Please close the lower end of a bearing cup in a press actuator and clamp the bearings' outer rings. The lowest bearing's underside is zero; heights below it are negative.

Its outer ring offers a face from 74 to 88 mm across; its inner ring, 63 across, turns. A shaft collar 54 across turns between -10 and 0. The cup ends at -10 and has an M92 x 1.5 thread from there to -2, then a relief.

A rubber stop ring, 82 bore, 91.6 outside and 8 thick, is glued underneath with its upper face at -11. The ram's carrier may hit it with 66 kN upward, while the bearing pushes down with the same force. The cap must come off for bearing changes, with access only from below. 300 a year.

The stop's push and the bearing's pull meet in this piece, so I keep them nearly in line: rubber from 82 to 91.6 mm below, outer ring from 75 to 88 above. Most of the force then passes straight through, and the thread mainly holds the clamping load.

It is turned from 42CrMo4, thread and clamping face in one chucking. A nose 89 mm across and 2 mm high reaches into the cup's relief and meets the outer ring. Its 74 mm recess keeps clear of the turning inner ring, and the 60 mm bore leaves 3 mm round the collar.

Underneath, a rim 81.6 across and 1 mm high centres the rubber for gluing. Four 5 mm holes on a 70 mm circle take a pin spanner.

The model, in build123d:

```python
"""Bearing cap. Here z = 0 is the face that the rubber is glued to; the bearing's underside, the brief's zero, lies at z = 11."""

from math import cos, dist, radians, sin, tan
from build123d import *

EDGE = 0.5  # lead-in chamfer
BUFFER_BORE = 82
BUFFER_SEAT = 1
BUFFER_PLAY = 0.4
PIN_HOLE = 5
PIN_DEPTH = 6
PIN_CIRCLE = 70
BEARING_D = 90
OUTER_SHOULDER = 74
SLEEVE_THREAD = 92
CAP_L, CAP_NOSE_L, CAP_BORE = 11, 2, 60  # screws into the cup's mouth


def corners(outside, inside):
    """The (radius, z) corners of a turned piece. Both lists rise in z and hold (diameter, z) or (diameter, z, chamfer)."""
    ring = [(c[0] / 2, *c[1:]) for c in [*outside, *inside[::-1]]]
    points = []
    for before, here, after in zip(ring[-1:] + ring, ring, ring[1:] + ring[:1]):
        if len(here) == 2:
            points.append(here)
            continue
        for other in (before, after):
            part = here[2] / dist(here[:2], other[:2])
            points.append((here[0] + (other[0] - here[0]) * part, here[1] + (other[1] - here[1]) * part))
    return points


def section(outside, inside=None):
    """Half the section of a turned piece, to be revolved about Z."""
    inside = inside or [(0, outside[0][1]), (0, outside[-1][1])]
    with BuildSketch(Plane.XZ) as half:
        Polygon(*corners(outside, inside), align=None)
    return half.sketch


def step(d, z0, z1, lower=0, upper=0):
    """A length of one diameter, with a chamfer at either end."""
    return [(d, z0, lower) if lower else (d, z0), (d, z1, upper) if upper else (d, z1)]


def point_of(d):
    """The length of a twist drill's point."""
    return d / 2 / tan(radians(59))


def drilled(d, depth):
    """What a twist drill takes out, down from z = 0."""
    with BuildPart() as hole:
        revolve(section([(0, -depth - point_of(d)), (d, -depth), (d, 0)], [(0, 0)]), Axis.Z)
    return hole.part


def polar(r, angle, z=0):
    return (r * cos(radians(angle)), r * sin(radians(angle)), z)


def circle_of(d, count, start=0):
    return [polar(d / 2, start + 360 * k / count)[:2] for k in range(count)]


CAP = (
    [*step(BUFFER_BORE - BUFFER_PLAY, -BUFFER_SEAT, 0), *step(SLEEVE_THREAD, 0, CAP_L - CAP_NOSE_L, EDGE, 1), *step(BEARING_D - 1, CAP_L - CAP_NOSE_L, CAP_L)],
    [*step(CAP_BORE, -BUFFER_SEAT, CAP_L - CAP_NOSE_L, lower=EDGE), *step(OUTER_SHOULDER, CAP_L - CAP_NOSE_L, CAP_L, upper=EDGE)])
PIN_PLACES = circle_of(PIN_CIRCLE, 4, 45)

with BuildPart() as cap:
    revolve(section(*CAP), Axis.Z)
    with Locations(Location((0, 0, -BUFFER_SEAT), (180, 0, 0))), Locations(*PIN_PLACES):
        add(drilled(PIN_HOLE, PIN_DEPTH), mode=Mode.SUBTRACT)

result = cap.part
```
